Please design the bearing for a long push rod in a height adjustment. The rod is brass, 5 mm in diameter, and slides by 25 mm in all, slowly and by hand.

The bearing goes into an aluminium block 32 mm long, 22 wide and 46 high. A reamed 8 mm bore runs through its length, 31 mm above its foot. A 3 mm oil hole comes down into that bore, centred 15 mm behind the front face; it must stay open. In front of the block a 9 mm tip on the rod comes no nearer than 33 mm to the front face.

The rod's rear end is held in a moving block up to 118 mm behind the bearing, so allow for slight misalignment. Side load is below 20 N. The part must not creep through the bore. Sixty a year.

A slow hand movement with a drop of oil suits a plain bush. I turn it from phosphor bronze and ream the bore.

The outside is 8.05 mm, a press fit in the 8 mm bore. It reaches 12 mm into the block. The oil hole's edge lies 13.5 mm in, so oil drops onto the rod just behind the bush and the strokes carry it forward.

A flange of 14 x 2 mm stops the bush at the front face and keeps it from creeping inward. It fits the 22 mm block and takes little of the free space in front.

The bore is 5.1 mm. The press fit closes it by a few hundredths, so I ream it to 5.1 mm again once the bush is in the block. That 0.1 mm of play lets the rod follow its rear block without binding. Over the full 14 mm length, 20 N give 20 / (5 x 14) = 0.3 MPa.

CAD program (build123d, mm):

```python
"""Rod bush. The block's front face lies at z = 0, and z points forward, out of the block."""

from build123d import *

def outline(corners):
    """A sketch through corners (u, v), rounded where a corner is (u, v, radius)."""
    with BuildSketch() as sketch:
        area = sum(a[0] * b[1] - a[1] * b[0] for a, b in zip(corners, corners[1:] + corners[:1]))
        Polygon(*[c[:2] for c in (corners if area > 0 else corners[::-1])], align=None)
        for u, v, radius in (c for c in corners if len(c) == 3 and c[2]):
            fillet(sketch.vertices().sort_by_distance((u, v, 0))[0], radius)
    return sketch.sketch


def turned(start, outside, inside=(), edge=0.5):
    """Revolves steps of (diameter, length) about z, outside and inside both from start, with the corners chamfered."""
    def stair(steps):
        z, points = start, []
        for d, length in steps:
            points += [(d / 2, z), (d / 2, z + length)]
            z += length
        return points

    total = sum(length for _, length in outside)
    rest = total - sum(length for _, length in inside)
    corners, points = stair(outside) + stair([*inside, (0, rest)] if rest > 1e-6 else inside)[::-1], []
    for k, corner in enumerate(corners):
        here = Vector(corner)
        back, on = Vector(corners[k - 1]) - here, Vector(corners[(k + 1) % len(corners)]) - here
        if edge and on.cross(back).Z > 0 and corner[0] > 1.5 and min(back.length, on.length) > 2.2 * edge:
            points += [tuple(here + way.normalized() * edge)[:2] for way in (back, on)]
        else:
            points.append(corner)
    revolve(Plane.XZ * outline(points), Axis.Z)


with BuildPart() as bush:
    turned(-12, [(8.05, 12), (14, 2)], [(5.1, 14)], 0.3)

result = bush.part
```
